This is the left one of two doors on a cabinet front whose opening is 720 mm wide and 470 mm high.

- **Hinge:** a 4 mm upright rod, 15 mm from the left post's inner face and 8 mm behind the cabinet's front plane.
- **Height:** a 2.5 mm washer on the rod carries the door; leave the same gap at the top.
- **Middle:** 3 mm between the doors, shared equally.
- **Swing:** at least 120 degrees, without touching the post.
- **Catch:** a steel strike will be spot-welded behind the top edge, near the free side, for a 40 N magnet.

The face is flush with the frame. The right door has the pull and opens first, so this one is opened by its free edge. Painted, indoors, 300 a year.

The rod needs two bearing points, one above the other, and the free edge needs something to grip. A pan gives both: 1.2 mm DC01, laser-cut, with all four edges folded back 15 mm. It measures 356 x 465 mm, which leaves 2.5 mm at the post, top and bottom.

The rod passes through 4.3 mm holes in the top and bottom flanges, 12.5 mm from the hinge edge and 8 mm behind the face, so no separate hinge is needed.

As the door opens, its front corner at the hinge turns towards the post, 15 mm from the rod. Left square, it would sweep a radius of √(12.5² + 8²) = 14.8 mm. The bend rounds it, so it clears by about 1 mm. The 15 mm flange leaves nearly 5 mm of metal behind the rod's hole. The strike is welded on before painting.

CAD program (CadQuery, mm):

```python
"""Left door, lying on its face: the origin is the middle of that face, x runs from the hinge side to the free side, and z into the cabinet. HINGE_X counts from the cabinet's middle."""

from math import sqrt
import cadquery as cq

SKIN = 1.2
CABINET_W = 800
CABINET_H = 550
TUBE = 40
PAN_DEPTH = 15
OPENING_W = CABINET_W - 2 * TUBE
OPENING_H = CABINET_H - 2 * TUBE
DOOR_GAP = 2.5
DOOR_SPLIT = 3
DOOR_W, DOOR_H = (OPENING_W - DOOR_SPLIT) / 2 - DOOR_GAP, OPENING_H - 2 * DOOR_GAP
HINGE_X = 345
HINGE_Y = 8
HINGE_HOLE = 4.3


def flange(plane, edge, length, t, height):
    """A square flange, height measured over its outside."""
    s = sqrt(0.5)
    return (
        cq.Workplane(plane)
        .moveTo(edge, 0)
        .threePointArc((edge + 2 * t * s, 2 * t * (1 - s)), (edge + 2 * t, 2 * t))
        .lineTo(edge + 2 * t, height)
        .lineTo(edge + t, height)
        .lineTo(edge + t, 2 * t)
        .threePointArc((edge + t * s, 2 * t - t * s), (edge, t))
        .close()
        .extrude(length / 2, both=True)
    )


def pan(width, length, t, height):
    """A sheet on z = 0 with its edges bent up."""
    w, l = width - 4 * t, length - 4 * t
    right = flange("XZ", w / 2, l, t, height)
    rear = flange("YZ", l / 2, w, t, height)
    return (
        cq.Workplane("XY")
        .box(w, l, t, centered=(True, True, False))
        .union(right)
        .union(right.mirror("YZ"))
        .union(rear)
        .union(rear.mirror("XZ"))
    )


def door_body(side):
    """A pan, hinged at that side."""
    hinge_holes = (
        cq.Workplane("XZ")
        .center(side * (HINGE_X - (DOOR_W + DOOR_SPLIT) / 2), HINGE_Y)
        .circle(HINGE_HOLE / 2)
        .extrude(DOOR_H, both=True)
    )
    return pan(DOOR_W, DOOR_H, SKIN, PAN_DEPTH).cut(hinge_holes)


result = door_body(-1)
```
